A robot's forearm is driven from behind the elbow. This long hollow piece carries one motor's torque from a belt pulley to a reducer at the far end, with another drive tube turning inside it.

Measured forward from the rear face of its bearing:
- Bearing: 50 mm bore, 0 to 12. It also fixes the piece lengthwise.
- Pulley: -81 to 0, with a spline for 50 mm that ends at -51 and a 50 mm land from there to 0.
- Reducer: splined socket for 50 mm, from 810 to 835, which also supports this end.
- Splines: involute, module 0.8, 60 teeth, pressure angle 25 degrees.
- Inner tube: 40 mm outside, turning independently.
- At 82, a 28 mm shaft crosses above, its axis 41 mm from this one.
- Peak torque 26 N m, up to 4,770 rpm.
- 300 per year, dry and enclosed.

Speed over a long span is the risk, more than torque. The crossing shaft leaves a radius of 27 mm, and the inner tube needs more than 20. A tube of 50 x 43 mm clears the first by 2 mm and the second by 1.5.

Over the 816 mm between bearing and socket, a steel tube of this size whirls near 12,000 rpm, 2.5 times its top speed. It needs no middle bearing.

I start from precision drawn 42CrMo4 tube, ordered 0.5 mm over size outside. Drawing holds 50 mm only to about 0.2 mm, too coarse for the bearing's seat and the pulley's land, so the tube is straightened and its outside ground to 50 mm before the ends are worked. At top speed its 3.5 kg pull with nearly 90 N for each 0.1 mm that they lie off centre, so each finished piece is also balanced, to within 0.03 mm. A spline is hobbed at each end: 14 mm long for the pulley and 22 mm for the reducer. At the necks behind them the wall is down to 1.5 mm, yet 26 N m gives only about 6 MPa. A circlip groove at 12 mm holds the bearing against the pulley's hub. The front end simply plugs into the reducer, which draws off it once the 16 M8 screws of the reducer's case are out.

CAD program (FreeCAD, mm):

```python
"""A4 shaft. z runs forward along its axis, and the bearing's rear face lies at z = -82.
The A5 shaft is the tube that turns inside it, and the A6 shaft turns inside that one."""

import math
import FreeCAD as App
import Part
from FreeCAD import Vector

Z = Vector(0, 0, 1)


def polar(radius, degrees):
    return Vector(radius * math.cos(math.radians(degrees)), radius * math.sin(math.radians(degrees)), 0)


def splined(d, end, length):
    """Half section of a shaft's splined end and of the neck that the hob runs out in; length is negative at an upper end."""
    way, tip, neck = int(math.copysign(1, length)), d / 2 - 0.1, d / 2 - 2
    return [(tip - 1.2, end), (tip, end + 1.2 * way), (tip, end + length), (neck, end + length), (neck, end + length + way * NECK)][::way]


BEARINGS = {"61908": (40, 62, 12), "61910": (50, 72, 12)}
CIRCLIPS = {50: (47, 2.15, 2, 6.9)}  # DIN 471: groove, its width, thickness, height of the lugs
MOTOR_FACE = -210
MOTOR_PLATE_T = 15
HOUSING_REAR = MOTOR_FACE + MOTOR_PLATE_T
BULKHEAD = (-82, -73)  # carries the rear bearing of the wrist shafts
SPLINE_MODULE, SPLINE_ANGLE = 0.8, 25  # the angle that the hobs have
SPLINE_PLAY = 0.06
NECK = 9
HUB_SPLINE = 14
PLUG_SPLINE = 22
BELT_W = 25
PULLEY_W = BELT_W + 4
PULLEY_X = {"A4": HOUSING_REAR + PULLEY_W + 3}  # its rear face
A5_TUBE_CLIP = PULLEY_X["A4"] + BEARINGS["61908"][2]  # a circlip on the A5 shaft; the A4 shaft begins 4 ahead of it
LONG_SHAFTS = {"A4": (50, 43, A5_TUBE_CLIP + 4, 750)}  # outside, bore, from, to
TUBE_SPLINES = {"A4": (HUB_SPLINE, PLUG_SPLINE)}  # lengths at the rear and the front end, outside
A4_CLIP = BULKHEAD[0] + BEARINGS["61910"][2]


def turned(profile):
    """Revolves a half section (radius, z) about the z axis."""
    points = [Vector(r, 0, z) for r, z in profile]
    return Part.Face(Part.makePolygon(points + points[:1])).revolve(Vector(), Z, 360)


def spline_teeth(d):
    """The number of teeth, and the profile shift that puts their tips 0.1 under the shaft's surface."""
    modules = (d - 0.2) / SPLINE_MODULE - 2
    return round(modules), (modules - round(modules)) / 2


def spline_flank(d, heights, play):
    """Radius and half the angle of a spline's tooth, at heights over the shaft's surface."""
    (teeth, shift), pressure = spline_teeth(d), math.radians(SPLINE_ANGLE)
    half = (math.pi / 2 + 2 * shift * math.tan(pressure) - play / SPLINE_MODULE) / teeth + math.tan(pressure) - pressure
    there = [math.acos(min(teeth * SPLINE_MODULE * math.cos(pressure) / (d + 2 * h), 1)) for h in heights]
    return [(d / 2 + h, math.degrees(half - math.tan(a) + a)) for h, a in zip(heights, there)]


def arc_tooth(flank):
    low, high = [[polar(r, side * a) for r, a in flank] for side in (-1, 1)]
    return Part.Face(Part.Wire([
        Part.Arc(*low).toShape(),
        Part.makeLine(low[-1], high[-1]),
        Part.Arc(*high[::-1]).toShape(),
        Part.makeLine(high[0], low[0]),
    ]))


def spline_gaps(d, z0, z1):
    """The gaps of a shaft's spline; a tooth of the shaft points along +x."""
    teeth, _ = spline_teeth(d)
    gap = arc_tooth([(r, 180 / teeth - a) for r, a in spline_flank(d, (-1.9, -0.9, 0.05), SPLINE_PLAY)])
    gap = gap.extrude(Vector(0, 0, z1 - z0)).translated(Vector(0, 0, z0))
    return [gap.rotated(Vector(), Z, (2 * i + 1) * 180 / teeth) for i in range(teeth)]


def clip_groove(d, z):
    """Half section of a circlip's groove that begins at z."""
    floor, width = CIRCLIPS[d][:2]
    return [(d / 2, z), (floor / 2, z), (floor / 2, z + width), (d / 2, z + width)]


outside, bore, start, end = LONG_SHAFTS["A4"]
rear, front = TUBE_SPLINES["A4"]
mouth = 0.3

shaft = turned([
    *splined(outside, start, rear), (outside / 2, start + rear + NECK),
    *clip_groove(outside, A4_CLIP),
    (outside / 2, end - front - NECK), *splined(outside, end, -front),
    (bore / 2 + mouth, end), (bore / 2, end - mouth), (bore / 2, start + mouth), (bore / 2 + mouth, start),
])
# the seam of the turned faces lies in a gap, so that it splits no tooth
shaft = shaft.rotated(Vector(), Z, 180 / spline_teeth(outside)[0])

result = shaft.cut(spline_gaps(outside, start, start + rear) + spline_gaps(outside, end - front, end))
Part.show(result)
```
